- Turns with a sleeve in a pool robot's pump chamber. With the sleeve in its middle position the chamber's roof port must be fully open; turned 135 degrees either way, the port must be shut.
- Datum: the sleeve's axis. Angles run anticlockwise from the robot's right, with the sleeve in the middle.
- Roof port: a sector from 204.5 to 335.5 degrees, out to radius 48.5; the chamber's wall is at radius 48.7.
- Sleeve: top rim 48.1 mm in outer radius, 1.7 mm thick, missing from 27 to 153 degrees. Slots in the rim at 190 and 350 degrees, 10.6 degrees wide and 3.2 mm deep.
- Height from rim to roof: 2.4 mm.
- Up to 5 kPa from below; the sleeve's drive has 1.5 N m.
- Chlorinated water with fine grit. 40,000 a year.

A flat disc with a sector cut out can do this, if the angles allow it. The cut matches the port's 131 degrees, so the disc leaves the whole port open in the middle position. Turned by 135 degrees, the cut ends 4 degrees from the port's edge, which is 3.4 mm of overlap at the rim.

The disc is 2 mm thick and leaves 0.4 mm under the roof. Its 48.1 mm radius follows the sleeve and, while the disc is centred, clears the chamber's wall by over 0.6 mm, so grit can pass. Some water leaks by; the port only has to be shut well enough to turn the flow aside.

Two keys, 3 mm deep and 10 degrees wide, drop into the rim's slots and carry the turning force without screws. Alone they would not centre the disc: the slots run right through the rim and lie almost in line, so the disc could slide sideways until it rubs on the chamber's wall. So a straight rib crosses the underside, just clear of the cut, with its ends at radius 46.1 mm. That is 0.3 mm inside the rim, and together with the keys' play of 0.25 mm it keeps over 0.2 mm free at the wall. Acetal slides well when wet. Even if 5 kPa lifts the whole remaining disc against the roof, that is 23 N, and at a friction of 0.2 it costs about 0.15 N m. 
A plain flat disc could not be shut under pressure: while it crosses the port, nothing holds its leading edge down. Its 0.4 mm of play alone lets the outer corner tip 0.4 x 36 / 48 = 0.3 mm above the roof's underside, bending adds to that, and the corner would strike the port's far edge 4 degrees before the end. Two things prevent this:

- The rib is 10 mm deep, in a chamber that is open for 32 mm below the disc. About half the water must pass under it, through 22 x 92 = 2,000 mm2; the port has 2,700 mm2 for all of it. Over the port the disc carries 13 N, centred 19 mm out along the rib. Take all of it on the rib and the strip of disc above it, 1.5 x 12 mm or 216 mm4, in acetal of 2,600 MPa, balanced on the roof's edge at the centre. The end then rises 13 x 19 x (48 x 46 / 3 + 19 x (3 x 48 - 19) / 6) / (2,600 x 216) = 0.5 mm. The disc between rib and corner adds under 0.1 mm, so the corner rises 0.9 mm at most.
- Ramps on top of the cut's two edges fall to 1.4 mm at the rim, so the leading edge slides in under the roof. They lie within the 4 degrees of overlap, and the port is still covered. The disc tips on the port's near edge, 23 mm from the middle of the 13 N and 36 mm from the corner, so pressing the corner down takes up to 13 x 23 / 36 = 8 N, which on a ramp of 23 degrees costs about 0.3 N m. With the 0.15 N m above, that is 0.45 of the drive's 1.5 N m.

So the sleeve can turn while the pump runs. A moulding with its keys and rib on one side and its ramps on the other needs no slides.

The part in FreeCAD (millimetres):

```python
"""Shutter. The diverter's roof, keyed in its rim. Its gap lies under the top port; at either stop it shuts that port, and the whole flow leaves by one side."""

import math
import FreeCAD as App
import Part
from FreeCAD import Vector

WALL = 2.5
RIB_DRAFT = 0.6
RIM_Z = 171
PUMP_AT = (0, 83)
DECK_Z = RIM_Z + WALL
DIVERTER_SWING = 135
SHUTTER = 2
SHUTTER_KEYS = (190, 350)
RIB_END, RIB_DEPTH, RIB_WIDTH = 46.1, 10, 1.6  # its ends centre the disc inside the sleeve's rim
RAMP = 1.4  # depth at the rim; pressure lifts the disc's corner by up to 0.9
CHAMBER_R = 49.3
MANIFOLD_Z = 229
MOUTH_Y = 82.5
SLEEVE_HEIGHT = MANIFOLD_Z - WALL - DECK_Z - 0.7 - SHUTTER
PORT_HALF = DIVERTER_SWING / 2 - 2


def lean(height, angle):
    return abs(height) * math.tan(math.radians(angle))


def sector(r0, r1, z0, z1, middle, half):
    """A part of a ring, half degrees to each side of the middle angle."""
    profile = Part.Face(Part.makePolygon([
        Vector(r0, 0, z0), Vector(r1, 0, z0), Vector(r1, 0, z1), Vector(r0, 0, z1), Vector(r0, 0, z0)]))
    ring = profile.revolve(Vector(0, 0, 0), Vector(0, 0, 1), 2 * half)
    return ring.rotated(Vector(0, 0, 0), Vector(0, 0, 1), middle - half)


def ramp(r, side):
    """What is cut off the disc's top along one edge of the gap, deeper toward the rim, so that the edge slides in under the roof."""
    lap = DIVERTER_SWING - 2 * PORT_HALF
    fall = math.degrees(math.atan2(RAMP, r * math.sin(math.radians(lap))))
    block = Part.makeBox(58, 10, 5, Vector(2, min(0, -10 * side), 0))
    turn = App.Rotation(Vector(0, 0, 1), 270 + side * (PORT_HALF + lap)) * App.Rotation(Vector(1, 0, 0), side * fall)
    return block.transformed(App.Placement(Vector(0, 0, SHUTTER), turn).toMatrix())


r = CHAMBER_R - 0.7 - lean(SLEEVE_HEIGHT, RIB_DRAFT)

# the disc, with its gap between two radial edges and a short front edge
half = math.radians(PORT_HALF)
front = MOUTH_Y - PUMP_AT[1]
inner = -front * math.tan(half)
right = Vector(r * math.sin(half), -r * math.cos(half), 0)
left = Vector(-right.x, right.y, 0)
disc = Part.Face(Part.Wire([
    Part.Arc(right, Vector(0, r, 0), left).toShape(),
    Part.makeLine(left, Vector(-inner, front, 0)),
    Part.makeLine(Vector(-inner, front, 0), Vector(inner, front, 0)),
    Part.makeLine(Vector(inner, front, 0), right),
])).extrude(Vector(0, 0, SHUTTER))

keys = [sector(r - 2.2, r, -3, 0, a, 5) for a in SHUTTER_KEYS]

slope = lean(RIB_DEPTH, RIB_DRAFT)
bar = Part.Face(Part.makePolygon([
    Vector(-60, 1, 0),
    Vector(-60, 1 + RIB_WIDTH, 0),
    Vector(-60, 1 + RIB_WIDTH - slope, -RIB_DEPTH),
    Vector(-60, 1 + slope, -RIB_DEPTH),
    Vector(-60, 1, 0),
])).extrude(Vector(120, 0, 0))
ends = Part.makeCone(RIB_END, RIB_END - slope, RIB_DEPTH, Vector(0, 0, 0), Vector(0, 0, -1))
rib = bar.common(ends)  # keeps the leading edge from bending up into the port

shutter = disc.multiFuse(keys + [rib])
for side in (1, -1):
    shutter = shutter.cut(ramp(r, side))

result = shutter
Part.show(result)
```
